- Job: the foot of a floor-standing ball launcher, and its ballast. The launcher must stand on a 10° slope, so this piece should weigh 2.5 to 3 kg.
- Datum: floor level under the mast; x across, y rearward, z up.
- Four swivel castors, M8 × 15 stems, seat at z = 58: (±170, 98) and (±77, −220).
- The plastic base stands on z = 82, x ±35, y −253 to 129. Six M5 screws come from above at x = ±20, y = −222, −30 and 96.
- A steel bulkhead at (±22, 46) and an earth terminal at (0, 72) each take an M5 screw at z = 86. Both need electrical contact, through 12.6 mm holes in the base's floor.
- Elsewhere stay within z = 55 to 82, x ±225, y −300 to 150.
- Load: up to 120 N on any castor when the floor is uneven, at its wheel, 16 mm to any side of the stem.
- 3,000 a year.

Ballast and structure can be one piece if the metal is heavy. Zinc, die-cast, gives about 375 cm³ × 6.7 g = 2.5 kg, all near the floor. That only just reaches the least weight asked for.

The plan follows the supports: two splayed rear legs, 402 mm across, a 96 mm spine and a wider front foot. The section is an upturned tray, 24 mm high with 3 mm walls, and 3 mm ribs run underneath between the bosses. At a leg's root, 120 N × 138 mm ÷ about 1,050 mm³ gives 16 MPa, which is low for zinc.

Walls, ribs and bosses have 1.5 to 2.5° of draft, so the casting leaves the die. Holes are cored small, then drilled and tapped. Three 12 mm pads rise 4 mm through the base's floor to z = 86. They stay free of paint, so bulkhead and earth terminal touch metal. The spine's underside is raised 4 mm between the feet.

The ribs are trimmed 2 mm inside the tray's outline, so that no end breaks out through its rounded top edge. Untrimmed, the long middle rib would stand 1.5 mm out of the front, others less than 1 mm.

The model, in CadQuery:

```python
"""Chassis."""

from math import acos, copysign, cos, radians, tan
import cadquery as cq

CHASSIS_Z, CHASSIS_WALL, SPINE_HALF, SPINE_STEP = 58, 3, 48, 4
CHASSIS_HALF_PLAN = [(SPINE_HALF, -170, 10), (97, -172, 30), (100, -250, 40), (0, -263, 400)]
LEG_HALF_PLAN = [(201, 129, 24), (201, 74, 24), (SPINE_HALF, 38, 60)]
CASTERS = [(-170, 98, 0), (170, 98, 0), (-77, -220, 8), (77, -220, 8)]  # x, y, swivel
CASTER_STUD = 15
CHASSIS_SCREWS = [(x, y) for y in (-222, -30, 96) for x in (-20, 20)]
BULKHEAD_SCREWS, CHASSIS_EARTH = [(-22, 46), (22, 46)], (0, 72)
CHASSIS_PADS, PAD_D, PAD_TOP = [*BULKHEAD_SCREWS, CHASSIS_EARTH], 12, 86  # bare, through the base's floor
CHASSIS_RIBS = ((-195, 95.2), (-150, 46), (-110, 46), (-70, 46), (-30, 46), (12, 49), (66, 78))  # y and half length
CHASSIS_LEG_RIBS = [(side * x, y) for x, y in ((78, 45), (125, 59)) for side in (-1, 1)]
BASE_Z = 82


def mirrored(half):
    """The whole outline from its right half."""
    return half + [(-x, y, r) for x, y, r in reversed(half) if x]


def turns(corners):
    """Each corner with its radius and the directions of the sides that reach and leave it."""
    points = [cq.Vector(x, y) for x, y, _ in corners]
    for k, point in enumerate(points):
        yield point, corners[k][2], (point - points[k - 1]).normalized(), (points[(k + 1) % len(points)] - point).normalized()


def outline(corners, z):
    """A wire of straight sides and tangent arcs, from corners (x, y, radius) counter-clockwise."""
    bends = []
    for point, r, come, go in turns(corners):
        half = acos(come.dot(go)) / 2
        reach = r * tan(half)
        bend = (point - come * reach, point + (go - come).normalized() * (r / cos(half) - r), point + go * reach)
        bends.append([(p.x, p.y) for p in bend])
    path = cq.Workplane("XY", origin=(0, 0, z)).moveTo(*bends[-1][2])
    for start, middle, end in bends:
        path = path.lineTo(*start).threePointArc(middle, end)
    return path.close().val()


def inset(corners, by):
    moved = []
    for point, r, come, go in turns(corners):
        spot = point + cq.Vector(-come.y - go.y, come.x + go.x) * (by / (1 + come.dot(go)))
        moved.append((spot.x, spot.y, max(r - copysign(1, come.cross(go).z) * by, 0.5)))
    return moved


def drafted(corners, z0, z1, draft, edge=0):
    """A solid that narrows from z0 up to z1 by its draft, with its far edge rounded."""
    near = outline(corners, z0)
    far = outline(inset(corners, (z1 - z0) * tan(radians(draft))), z1)
    solid = cq.Workplane(obj=cq.Solid.makeLoft([near, far], True))
    return solid.faces(">Z").edges().fillet(edge) if edge else solid


def bosses(points, d, z0, z1, draft):
    """Round posts that narrow from z0 to z1."""
    high = abs(z1 - z0)
    way = cq.Vector(0, 0, copysign(1, z1 - z0))
    tip = d / 2 - high * tan(radians(draft))
    return cq.Workplane("XY").newObject(
        [cq.Solid.makeCone(d / 2, tip, high, cq.Vector(x, y, z0), way) for x, y in points]
    )


def holes(points, d, z0, z1):
    return cq.Workplane("XY", origin=(0, 0, z0)).pushPoints(points).circle(d / 2).extrude(z1 - z0)


def rib(a, b, thick, z0, z1, draft):
    """A rib along x or y from a to b that narrows from z0 to z1."""
    wide, deep = b[0] - a[0] or thick, b[1] - a[1] or thick
    loss = 2 * abs(z1 - z0) * tan(radians(draft))
    return (
        cq.Workplane("XY", origin=((a[0] + b[0]) / 2, (a[1] + b[1]) / 2, z0))
        .rect(wide, deep)
        .workplane(offset=z1 - z0)
        .rect(wide - loss, deep - loss)
        .loft(ruled=True)
    )


CHASSIS = mirrored(CHASSIS_HALF_PLAN[::-1] + LEG_HALF_PLAN[::-1])
SPINE_NOTCH = [(-160, CHASSIS_Z - 1), (-10, CHASSIS_Z - 1), (-16, CHASSIS_Z + SPINE_STEP), (-153, CHASSIS_Z + SPINE_STEP)]


def make_chassis():
    """One ribbed zinc die casting: splayed rear legs, spine and front foot."""
    under, stems = BASE_Z - CHASSIS_WALL, [c[:2] for c in CASTERS]

    ribs = rib((0, -259), (0, 127), CHASSIS_WALL, under + 1, CHASSIS_Z + 8, 1.5)
    ribs = ribs.union(rib((-198.5, 98), (198.5, 98), CHASSIS_WALL, under + 1, CHASSIS_Z + 6, 1.5))
    for y, reach in CHASSIS_RIBS:
        ribs = ribs.union(rib((-reach, y), (reach, y), CHASSIS_WALL, under + 1, CHASSIS_Z + 7, 1.5))
    for x, y in CHASSIS_LEG_RIBS:
        ribs = ribs.union(rib((x, y), (x, 127), CHASSIS_WALL, under + 1, CHASSIS_Z + 6.5, 1.5))
    # trimmed, so that no end breaks out of the rounded edge
    ribs = ribs.intersect(drafted(inset(CHASSIS, CHASSIS_WALL - 1), CHASSIS_Z, BASE_Z, 2))

    notch = cq.Workplane("YZ").polyline(SPINE_NOTCH).close().extrude(SPINE_HALF + 2, both=True)

    return (
        drafted(CHASSIS, CHASSIS_Z, BASE_Z, 2, edge=6)
        .cut(drafted(inset(CHASSIS, CHASSIS_WALL), CHASSIS_Z, under, 2.5, edge=3))
        .union(ribs)
        .union(bosses(stems, 17, under + 1, CHASSIS_Z, 2))
        .union(bosses(CHASSIS_SCREWS + CHASSIS_PADS, 11.5, under + 1, CHASSIS_Z + 5, 2.5))
        .union(bosses(CHASSIS_PADS, PAD_D, BASE_Z, PAD_TOP, 2))
        .cut(notch)
        .cut(holes(stems, 8, CHASSIS_Z, CHASSIS_Z + CASTER_STUD + 2))
        .cut(holes(stems, 6.8, CHASSIS_Z, CHASSIS_Z + CASTER_STUD + 4.5))
        .cut(holes(CHASSIS_SCREWS + CHASSIS_PADS, 5, CHASSIS_Z, PAD_TOP))
    )


result = make_chassis()
```
